Inside the base of a serving robot, the control electronics need a shelf above the power board. One per robot.

Use an origin on the robot's midline, x to its left, y to the rear. Four pillars with M6 threads carry the shelf at (±92, -50) and (±92, 48). On it go:
- the control board, 130 x 90 mm, with M3 fixings at (±60, -35) and (±60, 45), raised clear of the shelf;
- a voice module, body 48 x 72 mm, with M3 fixings at (106, ±42);
- a radio receiver, body 30 x 46 mm, with M3 fixings at (-106, ±29).

Keep within 75 mm ahead of the origin, where sensor leads hang, and 90 mm behind it, where a column stands. The units weigh less than 0.5 kg together, but somebody pressing in a plug may push with 50 N. Yearly need: 100.

A flat plate on the four pillars is all that is needed. It is laser-cut from 3 mm 5052 aluminium, which is soft enough for self-clinching standoffs and needs no coating indoors.

The plate is 270 x 124 mm. That carries the voice module, whose edge is 130 mm out, and leaves almost 9 mm of metal outside the front pillar holes.

The board stands on clinched standoffs in 4.2 mm holes, so no nuts are needed underneath, where the power board would be in the way. The two modules screw straight into M3 threads, which get six turns in 3 mm. The pillar holes are 6.6 mm.

A 50 N push in the middle, over 184 mm between pillars, gives 2,300 N mm on 186 mm³, or 12 MPa. The thickness is there for the threads and not for strength.

The part in FreeCAD (millimetres):

```python
"""Upper deck, drawn where it stands in the robot: the brief's origin is at y = -100 here, and the underside at z = 255."""

import FreeCAD as App
import Part
from FreeCAD import Vector

HEAVY_T = 5
DECK_Z = 168
DECK_TOP = DECK_Z + HEAVY_T
SHORT_PILLAR_X, SHORT_PILLAR_YS, SHORT_PILLAR = 92, (-150, -52), 82
SHELF_Z, SHELF_T, SHELF_SIZE, SHELF_Y = DECK_TOP + SHORT_PILLAR, 3, (270, 124), -100
STANDOFF_H = 12
STANDOFF_D = 4.2
BOARD_EDGE = 5
CONTROL_BOARD_SIZE, CONTROL_BOARD_AT = (130, 90), (0, -95, SHELF_Z + STANDOFF_H)
MODULE_X, VOICE_SIZE, RADIO_SIZE, MODULE_EAR = 106, (48, 72, 20), (30, 46, 12), 6
CLEAR = {3: 3.4, 3.5: 4, 4: 4.5, 5: 5.5, 6: 6.6}  # clearance holes
SIDES = (1, -1)


def grid(pitch, x=0, y=0):
    return [(x + i * pitch[0] / 2, y + j * pitch[1] / 2) for i in SIDES for j in SIDES]


def pair(x, y):
    return [(x, y), (-x, y)]


def board_holes(size, at=(0, 0)):
    return grid([v - 2 * BOARD_EDGE for v in size], *at[:2])


def module_holes(size, x):
    return [(x, SHELF_Y + s * (size[1] / 2 + MODULE_EAR)) for s in SIDES]


SHORT_PILLAR_XY = [p for y in SHORT_PILLAR_YS for p in pair(SHORT_PILLAR_X, y)]


def holes(points, d):
    """Cylinders for round holes through the shelf."""
    return [Part.makeCylinder(d / 2, SHELF_T + 2, Vector(x, y, SHELF_Z - 1)) for x, y in points]


MODULE_XY = module_holes(VOICE_SIZE, MODULE_X) + module_holes(RADIO_SIZE, -MODULE_X)

length, width = SHELF_SIZE
plate = Part.makeBox(length, width, SHELF_T, Vector(-length / 2, SHELF_Y - width / 2, SHELF_Z))
plate = plate.makeFillet(10, [e for e in plate.Edges if e.BoundBox.ZLength > SHELF_T / 2])
plate = plate.cut(
    holes(SHORT_PILLAR_XY, CLEAR[6])
    + holes(board_holes(CONTROL_BOARD_SIZE, CONTROL_BOARD_AT), STANDOFF_D)
    + holes(MODULE_XY, 3)
)

result = plate
Part.show(result)
```
